Wanted: the wheel of a small centrifugal pump that feeds a drone's spray heads with 12.5 L/min. Heights run along the shaft, from the chamber's front wall toward the motor.

The chamber is 43 mm across. Its front wall has a 20 mm inlet in the middle. The outlet is a 10 mm bore that leaves sideways at height 5.4 mm. The shaft is 8 mm with a flat, 7 mm across it. It ends in a shoulder at 9.4 mm, and its tip, at 2.7 mm, has an M4 thread for a screw with a 12 mm washer.

The motor runs at 9,000 rpm, anticlockwise about the shaft's axis pointing to the motor, with up to 0.25 N m. The liquid is pesticide or fertiliser, strained but slightly gritty. 40,000 a year.

At 9,000 rpm a 40 mm wheel has a tip speed of 18.8 m/s. That is good for roughly 0.5 x 1,000 x 18.8² = 180 kPa at no flow, and it leaves 1.5 mm to the chamber's wall.

I leave the wheel open at the front. A single 2 mm disc carries six vanes, so a plain two-part mould makes it and grit can't lodge inside. PP-GF30 stands up to the chemicals.

The vanes sweep back from the direction of turning. They start outside the hub, in front of the inlet, and run to within 0.9 mm of the front wall, which limits leakage over their edges.

The hub is 12.5 mm across and 7 mm long, from the shoulder to the washer. Its bore is 8.25 mm with a matching flat, which carries the torque. The screw only holds the wheel on the shoulder.

The model, in CadQuery:

```python
"""Impeller. z runs toward the motor, and the chamber's front wall lies at z = 54.6. It turns anticlockwise about z, and its vanes sweep back."""

import math
import cadquery as cq

IMPELLER_Z = (57, 64)


def dee(plane, d):
    """A shaft's section with a flat."""
    r = d / 2
    flat = r - 1
    y = math.sqrt(r**2 - flat**2)
    return plane.moveTo(flat, y).threePointArc((-r, 0), (flat, -y)).close()


hub, back = IMPELLER_Z
front = cq.Workplane("XY", origin=(0, 0, back - 2))

impeller = front.circle(40 / 2).extrude(2)

vane = (
    front.polyline([(8, 0), (16.9, -8.7), (18, -7.4), (9.2, 1.3)])
    .close()
    .extrude(hub - 1.5 - (back - 2), taper=1)
)
for k in range(6):
    impeller = impeller.union(vane.rotate((0, 0, 0), (0, 0, 1), k * 360 / 6))

impeller = impeller.union(front.circle(12.5 / 2).extrude(hub - (back - 2), taper=1))

bore = dee(cq.Workplane("XY", origin=(0, 0, hub)), 8.25).extrude(back - hub, taper=0.55)
impeller = impeller.cut(bore)

result = impeller
```
